A removable satellite antenna stands on the robot's deck, and growers take it off for transport. Design the upright that it clamps to.

Datum: the top of the steel step that the upright stands on. The step is 4 mm thick and 74 mm wide, with 25 mm of flat ahead of the upright's axis. One M8 x 20 screw comes up through a 9 mm hole on that axis. The antenna's bracket holds on with M6 nuts made for 8 mm slots. It should fit on any of the four sides, and its height must be adjustable, so give it at least 75 mm of upright. The top end is closed by a push-in cap, whose barbed peg is 10 mm long and needs a 7 mm hole.

It carries only the antenna, over rough ground, in sun and rain. We build 50 robots a year, with one upright each.

Slot nuts that must fit on four sides and slide in height describe a standard slot profile, so I buy the section and saw it. At 50 a year, milling slots into a block would only copy what the extrusion already has.

The profile is 35 mm square in 6063-T6, with an 8 mm slot in each face that opens to 16 mm behind a 2.5 mm lip. It stands within the step: 17.5 mm to each side of the axis, where 37 and 25 mm are free. I cut it 87 mm long.

Its core hole is 6.8 mm, the tapping size for M8, so the foot is tapped without drilling. The thread is 22 mm deep; the screw reaches 16 mm in after passing the step. At the top the same hole is reamed to 7 mm, 14 mm deep, which leaves 4 mm below the cap's peg. Anodising keeps the slots clean in the weather, with the thread masked.

The model, in CadQuery:

```python
"""Antenna post."""

import cadquery as cq

POST_W = 35
POST_H = 87
POST_CORE = 6.8
POST_THREAD = 22
POST_CAP_SEAT = (7, 14)


def both_sides(*half):
    """The corners of a symmetric outline, from those of its +u half."""
    return [*half, *[(-u, v) for u, v in reversed(half)]]


def post_profile():
    """A slot profile with four T-slots, 8 wide; the removable satellite antenna's bracket is clamped in them by M6 slot nuts."""
    edge = POST_W / 2
    profile = (
        cq.Workplane("XY")
        .box(POST_W, POST_W, POST_H, centered=(True, True, False))
        .edges("|Z")
        .fillet(2)
    )
    slot = (
        cq.Workplane("XY")
        .polyline(both_sides((4, edge + 1), (4, edge - 2.5), (8, edge - 2.5), (8, edge - 5.5), (4, edge - 9.5)))
        .close()
        .extrude(POST_H)
    )
    for i in range(4):
        profile = profile.cut(slot.rotate((0, 0, 0), (0, 0, 1), 90 * i))
    return profile


post = (
    post_profile()
    .faces(">Z").workplane(origin=(0, 0, POST_H)).hole(POST_CORE)
    .faces("<Z").workplane(origin=(0, 0, 0)).hole(8, POST_THREAD)
    .faces(">Z").workplane(origin=(0, 0, POST_H)).hole(*POST_CAP_SEAT)
)

result = post
```
